Seen from above, a spectrophotometer's knob shaft turns this cam anticlockwise by 0.4 degrees per nanometre from 350 to 1,020 nm, and the cam swings a lever on a spindle 67.05 mm away. The lever's 4 mm steel pin, 55 mm from the spindle and sprung on with up to 3.5 N, must stand 22 + (a - 12.56) degrees clockwise of the line from spindle to shaft, where sin a = wavelength / 1,610 nm; the reading must be true within 3 nm. The cam fits the 5.98 mm shaft, is pressed with 40 N on a 12 mm brass bush below, and carries a hub above with three M3 threads on a 19 mm circle; at 350 nm one thread stands 30.6 degrees anticlockwise of the follower, and a 4 mm stop pin, 18 mm out, 45.6 degrees, which takes 0.5 N·m at both ends (3,000 a year).

Small errors count here. The follower moves 55 mm x 0.467 rad = 25.7 mm over 670 nm, so 0.04 mm on the curve is already 1 nm. A laser-cut blank of 3 mm brass is therefore milled, with bore, pin hole and curve finished in one set-up. Brass mills cleanly, and the steel follower slides well on it.

The edge is the path of the pin's centre, seen from the turning cam and moved in by the pin's 2 mm radius. It rises from about 24 to 50 mm from the axis. It runs on for 25 nm past both ends of the range, so the follower is still on the true curve when the stop is reached. A straight line closes the outline.

The stop pin sits in that unused sector, in a 3.97 mm press hole. At 18 mm, 0.5 N·m gives 28 N, which also tilts the pin; its fit is to be tested.

The part in OpenSCAD (millimetres):

```openscad
// Cam.

$fn = 96;

M3_CLEAR = 3.4;
KNOB = [86, 117];
BEAM_Y = 102;
LAMP_X = 115;
GRATING_GAP = 70;
HALF_ANGLE = 15;
GROOVE_NM = 1e6 / 1200;
NM_LOW = 350;
NM_HIGH = 1020;
NM_SET = 550;
DIAL_PER_NM = 0.4;
CROSS = [LAMP_X, BEAM_Y];
SPAN = polar(GRATING_GAP, 2 * HALF_ANGLE);
PIVOT = CROSS + [SPAN.y, SPAN.y];
SHAFT_D = 6;
CAM_T = 3;
HUB_PCD = 19;
ARM_L = 55;
ARM_START = 22;
PIN_D = 4;
PIN_HOLE = 3.97;
STOP_R = 18;
HUB_HOLES = [for (a = [60, 180, 300]) polar(HUB_PCD / 2, a)];
ARC_STEPS = 12;

function polar(radius, angle) = radius * [cos(angle), sin(angle)];
function heading(v) = atan2(v.y, v.x);
function normalized(v) = v / norm(v);
function turn(v, angle) =
    [v.x * cos(angle) - v.y * sin(angle), v.x * sin(angle) + v.y * cos(angle)];

function grating_angle(nm) = asin(nm / (2 * GROOVE_NM * cos(HALF_ANGLE)));

function arm_angle(nm) =
    heading(KNOB - PIVOT) - ARM_START - grating_angle(nm) + grating_angle(NM_LOW);

function knob_angle(nm) = (nm - NM_SET) * DIAL_PER_NM;

// Centre of the follower pin, seen from the turning cam
function pin_point(nm) =
    turn(PIVOT - KNOB + polar(ARM_L, arm_angle(nm)), -knob_angle(nm));

// Where the follower touches the cam at this wavelength: the dial is linear.
function cam_point(nm) =
    pin_point(nm)
    + turn(normalized(pin_point(nm + 1) - pin_point(nm - 1)), -90) * PIN_D / 2;

// Centre of the circle through three points
function arc_centre(a, b, c) =
    let (u = b - a, v = c - a, uu = u * u, vv = v * v)
    a + [v.y * uu - u.y * vv, u.x * vv - v.x * uu] / (2 * cross(u, v));

// Arc from a through b to c, less than half a turn, without its last point
function three_point_arc(a, b, c) =
    let (
        o = arc_centre(a, b, c),
        sweep = atan2(cross(a - o, c - o), (a - o) * (c - o))
    )
    [for (i = [0 : ARC_STEPS - 1]) o + turn(a - o, sweep * i / ARC_STEPS)];

CAM_NM = [for (nm = [NM_LOW - 25 : 20 : NM_HIGH + 25]) nm];
CAM_LAST = len(CAM_NM) - 1;
STOP_ANGLE = heading(normalized(cam_point(CAM_NM[0])) + normalized(cam_point(CAM_NM[CAM_LAST])));

module cam_face() {
    points = [for (nm = CAM_NM) cam_point(nm)];
    polygon([
        for (i = [0 : 2 : CAM_LAST - 2])
            each three_point_arc(points[i], points[i + 1], points[i + 2]),
        points[CAM_LAST]
    ]);
}

linear_extrude(CAM_T)
    difference() {
        cam_face();
        circle(d = SHAFT_D);
        for (p = HUB_HOLES)
            translate(p) circle(d = M3_CLEAR);
        translate(polar(STOP_R, STOP_ANGLE)) circle(d = PIN_HOLE);
    }
```
